Last shell of a robot wrist, between the final joint and a force sensor. Distances run from the joint-side face.

- Joint: a 79.9 mm spigot enters 12 mm. Eight radial countersunk M4 screws sit 6 mm in, the first at 22.5 degrees, and a 4 mm pin marks angle zero.
- Sensor: 68 mm outside, from 30 to 47 mm. It is held by four M4 on a 56 mm circle, the first at 67.5 degrees, and clocked by a 4 mm dowel at 22.5 degrees.
- Tool flange: 75 mm outside, must move freely. Its soft O-ring at 49.5 mm seals against a 76 mm bore.
- Circuit board: 64 mm round, on M3 posts at 27 mm radius and 45, 180 and 315 degrees, its far side 19 mm in.
- Panel socket: M8 x 1, at angle zero, 19 mm in, with a flat 10 mm flange that seats on the outside.
- The sensor's lead passes to the board.
- Peak moment 54 N m; IP54; 300 a year.

The joint, sensor and seal all centre on one axis, so the shell is turned from 6061-T6 and then drilled, and a notch for the joint's pin and a flat for the socket are milled.

A 6 mm web from 24 to 30 mm divides it. One side carries the sensor, the other the board's posts, and a 30 mm hole lets the lead through. At 54 N m, the worst of the four M4 sensor screws pulls with roughly 54,000 / 56 = 960 N.

The sensor is centred by a seat of 68.02 mm that is only 3 mm deep. Beyond it the bore opens to 76 mm, so the shell touches neither the sensor's side nor the tool flange. Only the soft O-ring bridges that gap, and little force bypasses the sensor.

The outside is 90 mm, stepped to 88 mm over the joint's spigot for a seam cover. That leaves 9 mm of wall at the socket. On the bare 90 mm curve the socket's 10 mm flange would stand off by up to 0.28 mm and miss IP54, so a flat 11 mm across and 0.4 mm deep is spot-faced round the hole, and the flange seats all round. 8.6 mm of wall remains for the thread. The outside is painted.

The model, in CadQuery:

```python
"""Tool housing."""

import math
import cadquery as cq

CLEAR_4 = 4.5
LEAD_IN = 0.5
SLIP = 0.04
SNUG, PRESSED = 0.02, 0.02  # play of a fit that centres (H7/g6); grip of a pin, bush or tube in its bore
SUNK = 0.4  # countersunk heads lie this far under the face
WRIST_3 = 116.6
CLOCK_PIN = (4, 10)  # stands in each spigot, and enters a notch in the ring, under the band
SEAM = 0.5
BAND_T = 1.5
TAPE_T = 0.5

# The small joint's coupling
SMALL_D, SMALL_OUT = 92, 56.4
RING, SPIGOT = 12, 80
RADIAL_SCREW, RADIAL_SCREWS = 4, 8

TOOL_D, WEB, FLOOR, STEP, SOCKET_Z = 90, 24, 30, 6.5, 19  # ISO 9409-1-50-4-M6
SENSOR_D, SENSOR_SEAT, SENSOR_CIRCLE = 68, 3, 56
SENSOR_DOWEL, DOWEL_ANGLE = 4, 22.5
SEAL_BORE = 76
POST_SCREW, POST_R = 3, 27
SOCKET_THREAD, SOCKET_WALL = 8, 9.5
SOCKET_FLAT = (11, 0.4)  # spot-faced, for the panel socket's 10 mm flange
TOOL_L = WRIST_3 - SMALL_OUT - SEAM


def polar(radius, angle):
    return radius * math.cos(math.radians(angle)), radius * math.sin(math.radians(angle))


r, end, bore, seat = TOOL_D / 2, TOOL_L - STEP, SEAL_BORE / 2, (SENSOR_D + SNUG) / 2
ring_radius = SMALL_D / 2 - BAND_T - TAPE_T

housing = (
    cq.Workplane("XZ")
    .polyline([
        # The bore of the coupling ring
        (SPIGOT / 2, RING), (SPIGOT / 2, LEAD_IN), (SPIGOT / 2 + LEAD_IN, 0),
        # The outside
        (ring_radius, 0), (ring_radius, RING), (r, RING), (r, end - 4), (r - 4, end),
        # The seal's bore and the sensor's seat
        (bore + 0.6, end), (bore, end - 1.5), (bore, FLOOR + SENSOR_SEAT),
        (seat + LEAD_IN, FLOOR + SENSOR_SEAT), (seat, FLOOR + SENSOR_SEAT - LEAD_IN), (seat, FLOOR),
        # The web
        (15, FLOOR), (15, WEB), (36, WEB), (36, RING),
    ])
    .close()
    .revolve(360, (0, 0), (0, 1))
)

# Notch for the clock pin
notch_start, notch_end = SPIGOT / 2 - 1, SMALL_D / 2
notch_depth = (RING + CLOCK_PIN[0] + 1) / 2
housing = housing.cut(
    cq.Workplane("XY", origin=(notch_start, 0, 0))
    .box(notch_end - notch_start, CLOCK_PIN[0] + SLIP, notch_depth, centered=(False, True, False))
)

# Panel socket
housing = (
    housing.copyWorkplane(cq.Workplane("YZ", origin=(r, 0, SOCKET_Z)))
    .cboreHole(SOCKET_THREAD, *SOCKET_FLAT, depth=SOCKET_WALL)
)

# Radial screws of the coupling
for k in range(RADIAL_SCREWS):
    angle = (k + 0.5) * 360 / RADIAL_SCREWS
    face = cq.Plane(origin=(*polar(ring_radius, angle), RING / 2), xDir=(0, 0, 1), normal=(*polar(1, angle), 0))
    housing = (
        housing.copyWorkplane(cq.Workplane(face))
        .cskHole(CLEAR_4, 2.24 * RADIAL_SCREW + 2 * SUNK, 90, depth=ring_radius - SPIGOT / 2 + 1)
    )

# Sensor screws, board posts and the sensor's dowel, through the web
web_t = FLOOR - WEB
housing = (
    housing.copyWorkplane(cq.Workplane("XY", origin=(0, 0, FLOOR)))
    .polarArray(SENSOR_CIRCLE / 2, 67.5, 360, 4)
    .hole(CLEAR_4, web_t + 1)
    .copyWorkplane(cq.Workplane("XY", origin=(0, 0, FLOOR)))
    .pushPoints([polar(POST_R, angle) for angle in (-45, 45, 180)])
    .hole(POST_SCREW, web_t + 1)
    .copyWorkplane(cq.Workplane("XY", origin=(0, 0, FLOOR)))
    .pushPoints([polar(SENSOR_CIRCLE / 2, DOWEL_ANGLE)])
    .hole(SENSOR_DOWEL - PRESSED, web_t + 1)
)

result = housing
```
